- Passes a small toy motor's torque to a crown gear whose axis crosses the shaft at right angles.
- Shaft: 2 mm, with a straight knurl 2.15 mm over its crests. Measured from the crown gear's axis, the shaft's tip is at 4.8 mm, the knurl runs from 5.3 to 8.3 mm, and the motor's face is at 14.3 mm.
- Crown gear: nylon, 42 teeth, module 0.45, 20°. Its teeth lie 9 to 10.2 mm from its axis; tips 2.0 mm and roots 3.1 mm from the shaft's axis.
- Ratio 4.2 : 1.
- Room round the knurl: 5.2 mm across.
- 7,000 rpm; 2.5 mN m when stalled. The motor can shift 0.2 mm along its shaft.
- Greased, indoors.
- 300,000 a year.

A ratio of 4.2 against 42 teeth gives 10 teeth. So few would be undercut, so the profile is shifted by 0.45 module, which brings the tips to 5.76 mm across and leaves 0.22 mm to the crown's roots.

The knurl lies nearer the tip than the crown's teeth do, and that splits the piece in two. A plain hub, 3 mm long and 4.2 mm across, grips the knurl with a 2.07 mm bore. The toothed part beyond it is 3 mm long, and its bore is opened to clear the crests. Pressing therefore puts no hoop strain into the tooth roots, where a plastic pinion would split.

The toothed length reaches past the crown's teeth by 0.7 mm on one side and 1.1 mm on the other, more than the motor's shift. Moulded acetal runs well on nylon and needs no finishing.

CAD program (OpenSCAD, mm):

```openscad
/* Motor pinion. Only the plain hub is pressed on the shaft's knurl. Under the teeth the bore clears the crests, so the roots take no hoop strain.

z = 0 is the toothed end, on the motor's side, 11.3 mm from the crown gear's axis; z runs toward that axis and the shaft's tip. */

$fn = 96;

DRAFT = 1;
SHAFT_KNURL_D = 2.15;  // over the crests of the straight knurl at the shaft's tip
TEETH_COUNT = 10;
TEETH_MODULE = 0.45;
TEETH_SHIFT = 0.45;
TEETH_ADDENDUM = 0.95;
PRESSURE_ANGLE = 20;
DEDENDUM = 1.25;
PINION_FACE = 3;
PINION_HUB_L = 3;
PINION_RELIEF = 0.05;
HUB_D = 4.2;
BORE_LEAD = 0.2;
PRESS = 0.08;
SLOPE = tan(DRAFT);

end = PINION_FACE + PINION_HUB_L;
eps = 0.01;

base_r = TEETH_MODULE * TEETH_COUNT / 2 * cos(PRESSURE_ANGLE);
root_r = TEETH_MODULE * (TEETH_COUNT / 2 + TEETH_SHIFT - DEDENDUM);
tip_r = TEETH_MODULE * (TEETH_COUNT / 2 + TEETH_SHIFT + TEETH_ADDENDUM);
foot_r = max(base_r, root_r + 0.3 * TEETH_MODULE);

function polar(r, angle) = [r * cos(angle), r * sin(angle)];

function involute(pressure) = tan(pressure) * 180 / PI - pressure;

// Half the angle that an involute tooth takes at radius r.
function half_tooth(r) =
    (90 + 2 * TEETH_SHIFT * tan(PRESSURE_ANGLE) * 180 / PI) / TEETH_COUNT
    + involute(PRESSURE_ANGLE) - involute(acos(min(base_r / r, 1)));

// Involute teeth with round roots; the first points along x.
module gear_outline() {
    pitch = 360 / TEETH_COUNT;
    flank_steps = 16;
    tip_steps = 4;
    root_steps = 16;
    radii = [for (i = [0:flank_steps]) foot_r + (tip_r - foot_r) * i / flank_steps];
    tip_half = half_tooth(tip_r);

    // The round root spans the gap between the feet of two teeth.
    gap_half = pitch / 2 - half_tooth(foot_r);
    chord_half = foot_r * sin(gap_half);
    depth = foot_r * cos(gap_half) - root_r;
    round_r = (chord_half * chord_half + depth * depth) / (2 * depth);
    sweep = atan2(chord_half, round_r - depth);

    tooth = concat(
        [for (r = radii) polar(r, -half_tooth(r))],
        [for (i = [1:tip_steps - 1]) polar(tip_r, tip_half * (2 * i / tip_steps - 1))],
        [for (i = [flank_steps:-1:0]) polar(radii[i], half_tooth(radii[i]))],
        [for (i = [1:root_steps - 1])
            polar(root_r + round_r, pitch / 2)
            + polar(round_r, pitch / 2 + 180 + sweep * (1 - 2 * i / root_steps))]
    );

    polygon([
        for (k = [0:TEETH_COUNT - 1], p = tooth)
            [p.x * cos(k * pitch) - p.y * sin(k * pitch),
             p.x * sin(k * pitch) + p.y * cos(k * pitch)]
    ]);
}

// A lead-in at the mouth, a drafted guide (relieved before the press seat), and a straight land at the far end.
module bore() {
    r = (SHAFT_KNURL_D - PRESS) / 2;
    guide = end - PINION_HUB_L;
    mouth_r = r + BORE_LEAD + PINION_RELIEF + guide * SLOPE;
    lead_end = BORE_LEAD / (1 - SLOPE);

    rotate_extrude()
        polygon([
            [0, -eps],
            [mouth_r + eps, -eps],
            [mouth_r - lead_end, lead_end],
            [r + PINION_RELIEF, guide],
            [r, guide + PINION_RELIEF],
            [r, end + eps],
            [0, end + eps]
        ]);
}

difference() {
    union() {
        linear_extrude(PINION_FACE)
            gear_outline();
        translate([0, 0, PINION_FACE])
            cylinder(h = PINION_HUB_L, r1 = HUB_D / 2, r2 = HUB_D / 2 - PINION_HUB_L * SLOPE);
    }
    bore();
}
```
